Inside a nitriding retort of 542 mm inner radius, this part carries the charge on six brackets, 60° apart and 12 mm wide, whose level ledges run from 342 mm radius out to upright horns at 475 mm. Three stacked baskets, 832 mm across at the foot, stand on it inside a guide cylinder of 900 mm outside diameter and 3 mm wall; a fan drives ammonia down outside the cylinder, and the gas must turn beneath and rise through the baskets. Work, baskets, cylinder and the part itself come to 960 kg, or 9.4 kN, at 500 to 580 °C and at most 650 °C, in batches of 30 to 70 hours all year; 40 are needed yearly.

The part must be strong when hot and open to gas. I use a 20 mm plate of stainless 310, which stands long service in hot ammonia, and profile-cut it in one piece, so no welds lie in the loaded bars.

Its radius is 470 mm. That leaves 5 mm to the horns, which centre it, and a 72 mm ring to the retort wall for the gas coming down.

Twenty-nine square holes of 100 mm, at 125 mm pitch, open about 46% of the area inside the cylinder. None reaches the cylinder's wall: about 20 mm of solid plate on either side gives it a seat. The holes' corners have a 10 mm radius, to ease the stress.

The weakest section runs through seven holes and keeps 240 mm of steel. Even if it rests only at its edge, with each half of the load centred 177 mm out, it sees 9,400 × (470/3 − 177/2) / (240 × 20² / 6) = 40 MPa, with creep still to be tested.

The part in build123d (millimetres):

```python
"""Grate."""

from build123d import *

GRATE_R, GRATE_T, GRATE_HOLE, GRATE_PITCH = 470, 20, 100, 125
GUIDE_R = 450
r = GRATE_R
t = GRATE_T
hole = GRATE_HOLE
pitch = GRATE_PITCH
within = GUIDE_R - 10

steps = range(-int(within / pitch), int(within / pitch) + 1)
cells = [(i * pitch, j * pitch) for i in steps for j in steps if (abs(i) * pitch + hole / 2) ** 2 + (abs(j) * pitch + hole / 2) ** 2 < within ** 2]
with BuildPart() as part:
    with BuildSketch():
        Circle(r)
        with Locations(*cells):
            RectangleRounded(hole, hole, t / 2, mode=Mode.SUBTRACT)
    extrude(amount=t)

result = part.part
```
